- Rear wall of the housing over a mill's connecting gears and water pipes. Grease and pigment dust get on it.
- Datum: the outer face of the machine frame, the wall's own outer face and the top of the base.
- The housing ends 440 mm from the frame. Two door bars, 40 x 12 mm, meet the wall there: their outer faces are at 438 mm, and their undersides at heights of 0 and 1176 mm. The doorway starts 40 mm in from the wall's face.
- The roof lies on the wall at 1206 mm.
- The frame's post starts 25 mm in from the wall's face. It bears an M8 stud with a 16 mm head, 60 mm in and 642 mm up; a washer of 23 x 4 mm goes under its nut, and bridges the slot in the wall's tab. The housing is lowered beside the frame, pushed 30 mm toward it and dropped 40 mm into place.
- Water ports G1: 238 and 302 mm from the frame, 28 mm up.
- A 14 mm conduit enters 29 mm from the frame, 1054 mm up.
- Yearly need: 60.

This wall closes the housing, frames one side of the doorway and is held to the machine's frame. All of that comes out of one laser-cut and folded sheet of 2 mm DC01, which is then welded to roof and bars.

Both upright edges are folded back 40 mm. The folds stiffen a sheet 1206 mm high. One gives the door bars a face to lie against, and the other bridges the 25 mm step to the post and laps it by 15 mm.

A tab runs on from that second fold to 78 mm, past the stud. Its slot is open at the bottom, so the housing can drop over the stud. At 18 mm wide the slot also clears the stud's 16 mm head, and the tab lies flat on the post.

The two 46 mm holes leave about 6 mm round a G1 thread for the water lines. The conduit has a 14 mm hole of its own.

The part in build123d (millimetres):

```python
"""Gear housing rear.

x = 0 is the middle of the wall's width, and the frame's outer face is at x = -220; y = 0 is the wall's outer face, and z = 0 the top of the base.
"""

from functools import cache
from build123d import *

SIDES = (-1, 1)
LEFT_END = -1030
HALF_DEPTH = 530
LEG_TOP = 90
RAIL_H = 80
BASE_TOP = LEG_TOP + RAIL_H
FRAME_IN = 480
FRAME_T = 110
FRAME_OUT = FRAME_IN + FRAME_T
MANIFOLD_X = -860
GALLERY_X = 32
GALLERY_Z = 28
SHEET = 2
BEND_R = 2
RETURN = 40
HOUSING_TOP = 1378
GEAR_HOUSING = (LEFT_END, -FRAME_OUT)
STUD_Y, STUD_HOLE, TAB_STUD_Z, TAB_Z, TAB_EDGE = 470, 18, 812, (795, 865), 18  # the tab, its slot and the post's stud
STOP_BOX_Z = 1224
CONDUIT_D = 14
CONDUIT_OUT = 84
ADD, CUT = Mode.ADD, Mode.SUBTRACT
UP = (Align.CENTER, Align.CENTER, Align.MIN)
TO = {"+x": Rot(0, 90, 0), "-x": Rot(0, -90, 0), "+y": Rot(-90, 0, 0), "-y": Rot(90, 0, 0), "+z": Rot(0, 0, 0), "-z": Rot(180, 0, 0)}
ALONG_X = {-1: "-x", 1: "+x"}
ORIGIN = [(0, 0, 0)]


def on(point, way="+z", spin=0):
    """A place at point, with its z along way."""
    return Pos(*point) * TO[way] * Rot(0, 0, spin)


def span(size):
    """From and to: a pair as it is, a number about zero."""
    return sorted(size) if isinstance(size, (tuple, list)) else (-size / 2, size / 2)


def width(pair):
    return pair[1] - pair[0]


def middle(pair):
    return (pair[0] + pair[1]) / 2


def outline(plane, corners):
    """A sketch through corners (u, v) or (u, v, radius)."""
    with BuildSketch(plane) as sketch:
        Polygon(*[c[:2] for c in corners], align=None)
        for u, v, r in (c for c in corners if len(c) == 3 and c[2]):
            fillet(sketch.vertices().sort_by_distance((u, v, 0))[0], r)
    return sketch.sketch


def prism(axis, corners, length, mode=ADD):
    """An outline extruded along x (corners y, z), y (x, z) or z (x, y)."""
    a, b = span(length)
    plane = {"x": Plane.YZ.offset(a), "y": Plane.XZ.offset(-b), "z": Plane.XY.offset(a)}[axis]
    extrude(outline(plane, corners), b - a, dir=plane.z_dir, mode=mode)


def block(x, y, z, mode=ADD):
    x, y, z = span(x), span(y), span(z)
    with Locations((middle(x), middle(y), middle(z))):
        Box(width(x), width(y), width(z), mode=mode)


def boss(d, length, way="+z", points=ORIGIN, mode=ADD):
    with Locations(*[on(p, way) for p in points]):
        Cylinder(d / 2, length, align=UP, mode=mode)


def drill(d, depth, way="+z", points=ORIGIN):
    boss(d, depth, way, points, CUT)


def slots(length, w, depth, places):
    """Round-ended slots, long in each place's x, sunk along its z."""
    with BuildSketch(*[Plane(p) for p in places]) as sketch:
        SlotOverall(length, w)
    extrude(sketch.sketch, depth, mode=CUT)


def folded(line, t=SHEET, r=BEND_R):
    """The section of a bent sheet that lies to the left of line."""
    points = [Vector(*p) for p in line]
    normals = [Vector(a.Y - b.Y, b.X - a.X).normalized() for a, b in zip(points, points[1:])]
    right, left = [], []
    for k, p in enumerate(points):
        a, b = normals[max(k - 1, 0)], normals[min(k, len(normals) - 1)]
        q, bent, leftward = p + (a + b) * (t / (1 + a.dot(b))), 0 < k < len(normals), a.cross(b).Z > 0
        right.append((p.X, p.Y, (r + t * leftward) * bent))
        left.append((q.X, q.Y, (r + t * (not leftward)) * bent))
    return right + left[::-1]


def channel(u, floor, rim):
    """A sheet folded up at both ends of u."""
    u0, u1 = span(u)
    return folded([(u0, rim), (u0, floor), (u1, floor), (u1, rim)])


def wall_blank(housing, z, frame_side=0):
    """A wall that faces -y at y = 0, with both edges folded back. On frame_side a forked tab drops over the post's stud, and a hole takes the stop box's conduit."""
    w, h, stud = width(housing), width(z), HALF_DEPTH - STUD_Y
    prism("z", channel(w, 0, RETURN), (0, h))
    if frame_side:
        edge = frame_side * w / 2
        block((edge, edge - frame_side * SHEET), (RETURN, stud + TAB_EDGE), [level - z[0] for level in TAB_Z])
        slots(2 * (TAB_STUD_Z - TAB_Z[0]) + STUD_HOLE, STUD_HOLE, SHEET, [on((edge, stud, TAB_Z[0] - z[0]), ALONG_X[-frame_side])])
        drill(CONDUIT_D, SHEET, "+y", [(edge - frame_side * (CONDUIT_OUT - FRAME_T / 2), 0, STOP_BOX_Z - z[0])])


@cache
def make_gear_housing_rear():
    with BuildPart() as wall:
        wall_blank(GEAR_HOUSING, (BASE_TOP, HOUSING_TOP - SHEET), -1)
        drill(46, SHEET, "+y", [(middle(GEAR_HOUSING) - MANIFOLD_X + s * GALLERY_X, 0, GALLERY_Z) for s in SIDES])  # water
    return wall.part


result = make_gear_housing_rear()
```
